Wooden bars in a hand-sized gripper swing on pivots that must stay free however hard the screw is tightened. This part makes that possible.

- It sits in the middle piece of three, 6 mm thick, in a reamed 4.9 mm hole, and must not turn or creep there.
- On each side a 1 mm nylon washer of 5.3 mm bore and then a 6 mm wooden bar go over it. The bars turn in 5.05 mm holes.
- Each bar needs about 0.3 mm of end play.
- An M4 screw passes through. Its head and a steel washer under its lock nut bear on the two ends, tightened to 0.4 N m.
- Waxed, no oil. 40 a year.

The screw should clamp metal, not wood, so the length sets the play: 6 + 2 x (1 + 6 + 0.3) = 20.6 mm. However tight the nut, each bar keeps its 0.3 mm.

Drawn brass tube of 5 mm outside is already round and smooth enough to run against waxed wood, so it only needs parting and facing to length. It is nominally 0.1 mm larger than its seat, which holds it by a press fit, and 0.05 mm smaller than the bars' holes. The 4.1 mm bore clears the M4 screw.

The wall is 0.45 mm. At 0.4 N m the screw pulls with at most about 0.4 / (0.2 x 0.004) = 500 N. The end on the steel washer, which has a 4.3 mm hole, bears on only 3.6 mm², so it sees about 140 MPa, which drawn brass takes. The chamfers are only 0.1 mm, enough to start the bush in the wood.

The model, in build123d:

```python
"""Long pivot bush."""

from build123d import *

PLY = 6
THRUST_T = 1
BUSH_D, BUSH_BORE, BUSH_CHAMFER = 5, 4.1, 0.1
END_PLAY = 0.3  # of each bar
BUSH_END = THRUST_T + PLY + END_PLAY
LONG_BUSH = PLY + 2 * BUSH_END
ON_FLOOR = (Align.CENTER, Align.CENTER, Align.MIN)
length = LONG_BUSH

with BuildPart() as bush:
    Cylinder(BUSH_D / 2, length, align=ON_FLOOR)
    chamfer(bush.edges().filter_by(GeomType.CIRCLE), BUSH_CHAMFER)
    Hole(BUSH_BORE / 2)

result = bush.part
```
